- Carries the cooling unit and the bath's four pillars, so that both lift out of a benchtop bath's cabinet together.
- Datum: plate centre; x right, y rear, in mm. It lies flat on a sheet base, inside walls 195 × 345 apart.
- From the base: M4 screws at (±82, ±110); nuts 8.7 across and 2 high at (±80, ±150).
- From the cabinet: flanges 124 wide reach in to y = ±158.7; struts 15.9 × 7.9 stand at (±89.6, 0).
- On top, with M4 threads facing down: pillars at (±75, ±164), condenser duct at (-41, -110) and (29, -110), pipe clips at (80.1, -85) and (68.5, -36).
- Compressor, 5.8 kg: M6 bolts from above at x = -31 and 39, y = -25 and 145. The base has 13 mm holes below them.
- M4 earth stud at (-59, 126).
- Load: under 300 N in all. Condensation drips on it.
- 1,500 a year.

Everything on this plate is fixed from above or below, yet its underside must lie flat on the base. That decides the thickness.

- **2.66 mm galvanised DX51D:** the eight M4 screws from below have countersunk heads. Each cone is 2.23 mm deep, so the heads sink fully and 0.43 mm of straight hole remains. The same thickness gives the four base screws 2.66 / 0.7 = 3.8 turns of thread, so they need no nuts. The zinc resists condensation.
- **Outline:** 180 × 341 mm, laser-cut. Notches at front and rear clear the cabinet's flanges by 1.5 mm in depth and 2 mm at each end. The side notches clear the struts by 2 mm, so the cabinet can slide past.
- **Corners:** the lugs left beside the end notches carry the pillars.
- **Nuts:** 10.7 mm holes clear the foot nuts by 1 mm all round. The compressor's M6 clinch nuts are pressed in from below and hang in the base's holes.

Countersinks and threads are made in a jig after cutting.

The model, in FreeCAD:

```python
"""Bed plate."""

import FreeCAD as App
import Part
from FreeCAD import Vector

SHEET = 1.21
PLATE = 2.66
CLEAR = {3: 3.4, 4: 4.5, 5: 5.5, 6: 6.6}  # clearance holes
CLINCH = {3: (4.2, 6.3, 1.5), 4: (5.4, 7.9, 2), 5: (6.4, 8.7, 2), 6: (8.7, 11, 4)}  # hole, body, height
WIDTH = 200
DEPTH = 350
CAB_W = WIDTH - 2.6
CAB_D = DEPTH - 2.6
LAP = 15
FEET = [(x, y) for x in (-80, 80) for y in (-150, 150)]
FOOT_FLANGE = 124
STRUT_W = 15.875
STRUT_T = 7.938
STRUT_X = CAB_W / 2 - SHEET - STRUT_W / 2
STRUTS = [(STRUT_X, 0), (-STRUT_X, 0)]
BED_W = 180
BED_D = 341
BED_SCREWS, BASE_EARTH, COUNTERSINK = [(x, y) for x in (-82, 82) for y in (-110, 110)], (-59, 126), 8.96
PILLARS = [(x, y) for x in (-75, 75) for y in (-164, 164)]
COND_X = -6
SHROUD_Y = -99
SHROUD_SCREWS = [(COND_X + x, SHROUD_Y - 11) for x in (-35, 35)]
COMP_X = 4
COMP_Y = 60
MOUNTS = [(COMP_X + x, COMP_Y + y) for x in (-35, 35) for y in (-85, 85)]
COIL_R = 62
LEG_Y = -16
CAP_R = 20
CAP_TURNS = 6.25
CAP_PITCH = 2.9
DRIER_X = COIL_R + CAP_TURNS * CAP_PITCH
DRIER_Y = -121
DRIER_L = 72
CLIPS = [(DRIER_X, DRIER_Y + DRIER_L / 2), (COIL_R + 6.5, LEG_Y - CAP_R)]  # for drier and capillary


def rounded_box(width, depth, radius, x, y, z, height):
    """Box centred on x, y and standing on z, with rounded upright edges."""
    box = Part.makeBox(width, depth, height, Vector(x - width / 2, y - depth / 2, z))
    upright = [e for e in box.Edges if e.BoundBox.ZLength > height / 2]
    return box.makeFillet(radius, upright)


def pierce(shape, places, d, depth=6):
    """Round holes through the wall that lies in the XY plane."""
    return shape.cut([Part.makeCylinder(d / 2, 2 * depth, Vector(x, y, -depth)) for x, y in places])


SUNK_SCREWS = SHROUD_SCREWS + CLIPS + PILLARS
drilled = True

bed = rounded_box(BED_W, BED_D, 4, 0, 0, 0, PLATE)
# round the cabinet's flanges and struts
notches = [rounded_box(FOOT_FLANGE + 4, 2 * LAP + 3, 2, 0, y, -PLATE, 3 * PLATE) for y in (-CAB_D / 2, CAB_D / 2)]
notches += [rounded_box(STRUT_W + 4, STRUT_T + 4, 2, x, y, -PLATE, 3 * PLATE) for x, y in STRUTS]
bed = bed.cut(notches)
bed = pierce(bed, FEET, CLINCH[5][1] + 2)
bed = pierce(bed, MOUNTS, CLINCH[6][0])
bed = pierce(bed, [BASE_EARTH], 4)
if drilled:
    bed = pierce(bed, BED_SCREWS, 4)  # M4
    bed = pierce(bed, SUNK_SCREWS, CLEAR[4])
    # 90 degree countersinks, open at the underside
    sink_depth = (COUNTERSINK - CLEAR[4]) / 2
    bed = bed.cut([Part.makeCone(COUNTERSINK / 2, CLEAR[4] / 2, sink_depth, Vector(x, y, 0)) for x, y in SUNK_SCREWS])

result = bed
Part.show(result)
```
